Design the front end of an electric cylinder: it guides and wipes the rod, closes the barrel and is the face bolted to the machine. Heights are from the barrel's end, positive outward.

- Barrel: 75 mm square; socket 69 mm x 5.5 deep; O-ring 66 x 1.5; M8 threads on a 56.5 mm square; dowel 2.5 mm at (34, 22).
- Four screws: head 12 x 22 mm, M8 shank 22 mm long, at least 16 mm of it in the barrel. Their heads carry the machine's bolts and must not stand proud.
- Rod 32 mm, in a bush 36 mm outside and 20 long. Wiper: base 40 x 4 mm, neck 38 mm.
- Buffer ring 61 x 56 x 7 mm, bead 62.2 mm, ending at −7. The piston's 40 mm nose reaches +2.
- Spanner flats on the rod come down to +44.5.
- Thrust 2,000 N, 6,800 N at peak. IP54.
- 500 a year.

Rod, bush and barrel must share one axis, so spigot, bush seat and wiper groove are turned in one chucking. The square and the screw wells are milled beforehand. The material is 6061-T6, anodised.

From the barrel outward, the bore holds the buffer seat, 2 mm of room for the piston's nose, the 20 mm bush seat, a 1 mm land, and the wiper groove behind a 1 mm lip that the wiper snaps past. That makes 28 mm, well short of the rod's flats.

The screw wells are 12.5 mm wide and 23 mm deep, so the 22 mm heads end 1 mm below the face and the machine's plate seats on the cap. Under each head 5 mm of metal remains, which puts 17 mm of shank into the barrel. Beside each well the outer wall is 3 mm. The spigot is 5 mm long with the O-ring groove in its middle.

CAD program (FreeCAD, mm):

```python
"""Front cap."""

import math
import FreeCAD as App
import Part
from FreeCAD import Vector

SLIP = 0.04  # off a spigot that is pushed in by hand
LEAD_IN = 0.5
EDGE = 0.8
CLEARANCE = {2: 2.4, 3: 3.4, 4: 4.5, 5: 5.5, 8: 9}
DRILL_POINT = 140
BODY = 75
BOLT_SQUARE = 56.5
BOLTS = [(i * BOLT_SQUARE / 2, j * BOLT_SQUARE / 2) for i, j in ((1, 1), (-1, 1), (-1, -1), (1, -1))]
SPIGOT_D, SPIGOT_H = 69, 5
SEAL_ROOT, SEAL_GROOVE = 66.6, 2
DOWEL_AT = (34, 22)
DOWEL_D = 2.5
DOWEL_DEPTH = 9
DOWEL_PRESS = 0.02
BUFFER_OD = 61
BUFFER_SEAT = SPIGOT_H
BEAD_D, BEAD_H = 62.2, 1.5  # holds a buffer in the undercut of its seat
CAP_H, CAP_R = 28, 7
WELL_D, WELL_DEPTH, WELL_EDGE = 12.5, 23, 0.4
NOSE_ROOM_D, NOSE_ROOM_Z = 42, 2
BUSH_OD = 36
BUSH_L = 20
LAND_D = 33
WIPER_OD = 40
WIPER_BASE = 4
WIPER_NECK = 38
WIPER_Z = CAP_H - 1 - WIPER_BASE


def half_section(*points):
    """Half the section of a round piece, from (diameter, z) points."""
    corners = [Vector(d / 2, 0, z) for d, z in points]
    return Part.Face(Part.makePolygon(corners + corners[:1]))


def blind_section(d, depth):
    """Half the section of a drilled hole that goes down from z = 0."""
    point = d / 2 / math.tan(math.radians(DRILL_POINT / 2))
    return half_section((0, 0), (d, 0), (d, -depth), (0, -depth - point))


def hole_tool(d, depth):
    return blind_section(d, depth).revolve(Vector(0, 0, 0), Vector(0, 0, 1), 360)


def spigot_points(z, way):
    """The outside of a barrel spigot with its O-ring groove, from its root at z; way is 1 upward, -1 downward."""
    d, land = SPIGOT_D - SLIP, (SPIGOT_H - SEAL_GROOVE) / 2
    steps = [(d, 0), (d, land), (SEAL_ROOT, land), (SEAL_ROOT, land + SEAL_GROOVE), (d, land + SEAL_GROOVE),
             (d, SPIGOT_H - LEAD_IN), (d - 2 * LEAD_IN, SPIGOT_H)]
    return [(across, z + way * h) for across, h in steps]


def cap_bore_points():
    """The inside of the front cap from its spigot up: buffer seat, room for the piston's nose, bush seat and land."""
    return [(BUFFER_OD + 2 * LEAD_IN, -SPIGOT_H), (BUFFER_OD, LEAD_IN - SPIGOT_H), (BUFFER_OD, BUFFER_SEAT - SPIGOT_H),
            (NOSE_ROOM_D, BUFFER_SEAT - SPIGOT_H), (NOSE_ROOM_D, NOSE_ROOM_Z), (BUSH_OD + 2 * LEAD_IN, NOSE_ROOM_Z),
            (BUSH_OD, NOSE_ROOM_Z + LEAD_IN), (BUSH_OD, NOSE_ROOM_Z + BUSH_L), (LAND_D, NOSE_ROOM_Z + BUSH_L), (LAND_D, CAP_H)]


cap = Part.makeBox(BODY, BODY, CAP_H, Vector(-BODY / 2, -BODY / 2, 0))
cap = cap.makeFillet(CAP_R, [e for e in cap.Edges if abs(e.CenterOfMass.z - CAP_H / 2) < 1e-4])
cap = cap.makeChamfer(EDGE, [e for e in cap.Edges if abs(e.CenterOfMass.z - CAP_H) < 1e-4])

spigot = half_section((0, 0), *spigot_points(0, -1), (0, -SPIGOT_H))
cap = cap.fuse(spigot.revolve(Vector(0, 0, 0), Vector(0, 0, 1), 360)).removeSplitter()
bore = half_section((0, -SPIGOT_H), *cap_bore_points(), (0, CAP_H))
cap = cap.cut(bore.revolve(Vector(0, 0, 0), Vector(0, 0, 1), 360))

cap = cap.cut(Part.makeCylinder(BEAD_D / 2, BEAD_H, Vector(0, 0, BUFFER_SEAT - SPIGOT_H - BEAD_H)))
cap = cap.cut(Part.makeCylinder(WIPER_OD / 2, WIPER_BASE, Vector(0, 0, WIPER_Z)))
cap = cap.cut(Part.makeCylinder(WIPER_NECK / 2, CAP_H - WIPER_Z, Vector(0, 0, WIPER_Z)))

for x, y in BOLTS:
    cap = cap.cut(Part.makeCylinder(CLEARANCE[8] / 2, CAP_H, Vector(x, y, 0)))
    cap = cap.cut(Part.makeCylinder(WELL_D / 2, WELL_DEPTH, Vector(x, y, CAP_H - WELL_DEPTH)))
    cap = cap.cut(Part.makeCone(WELL_D / 2, WELL_D / 2 + WELL_EDGE, WELL_EDGE, Vector(x, y, CAP_H - WELL_EDGE)))

dowel_hole = hole_tool(DOWEL_D - DOWEL_PRESS, DOWEL_DEPTH)
dowel_hole.Placement = App.Placement(Vector(*DOWEL_AT, 0), App.Rotation(Vector(1, 0, 0), 180))
cap = cap.cut(dowel_hole)

result = cap.removeSplitter()
Part.show(result)
```
